- Four of these hold up the floor ring of a robot's load bay, above its electronics.
- Below: an aluminium deck, 4.76 mm thick, with a 5.5 mm hole at each post.
- Above: the ring, also 4.76 mm, with a countersunk hole for M5 on the same axis.
- The facing surfaces are 107.48 mm apart and must stay parallel.
- Posts stand at the corners of a 430 × 285 mm rectangle.
- Load: a 15 kg box; take all 150 N on one post when it is set down on a corner.
- The ring comes off for service, the posts stay on the deck.
- Dry indoor air. 600 a year.

With 150 N on a post strength hardly matters: even a 10 mm bar, bored for M5, would see under 3 MPa. What matters is a square, stable seat and threads that survive service. I take 15.875 mm bright bar in free-cutting steel. Its outside needs no turning, and the end face gives a broad ring of contact round an M5 hole.

The lathe faces both ends to 107.48 mm, which sets the height and squareness of the ring. Each end is tapped M5, 10 mm deep. A 12 mm screw through a 4.76 mm plate reaches 7.2 mm in, so it can't bottom. Separate threads top and bottom let the ring come off while the post stays fixed to the deck. Both rims have a 0.5 mm chamfer, so no burr lifts the post off its seat. Zinc plating is enough indoors.

CAD program (CadQuery, mm):

```python
"""Bay post."""

import cadquery as cq

Z_BAY = 325
BLACK_WALL = 4
RIM_PAD_T = 4
Z_SLOT_TOP = 200
PLATE = 4.76
PITCH = {3: 0.5, 4: 0.7, 5: 0.8, 6: 1, 8: 1.25}
LEAD_IN = 0.5
Z_LOAD = Z_SLOT_TOP + PLATE
BAY_POST_D = 15.875
Z_BAY_SUB = Z_BAY - RIM_PAD_T - BLACK_WALL - PLATE  # underside


def tapped(size, depth):
    """A blind thread, drilled three pitches deeper."""
    core, deep = size - PITCH[size], depth + 3 * PITCH[size]
    return (
        cq.Workplane("XZ")
        .polyline([
            (0, 0),
            (size / 2, 0),
            (size / 2, -depth),
            (core / 2, -depth),
            (core / 2, -deep),
            (0, -deep - 0.3 * core),
        ])
        .close()
        .revolve(360, (0, 0), (0, 1))
    )


def post(d, length, size, depth):
    thread = tapped(size, depth)
    return (
        cq.Workplane("XY")
        .circle(d / 2)
        .extrude(length)
        .edges("%CIRCLE")
        .chamfer(LEAD_IN)
        .cut(thread.translate((0, 0, length)))
        .cut(thread.mirror("XY"))
    )


BAY_POST = (BAY_POST_D, Z_BAY_SUB - Z_LOAD, 5, 10)

result = post(*BAY_POST)
```
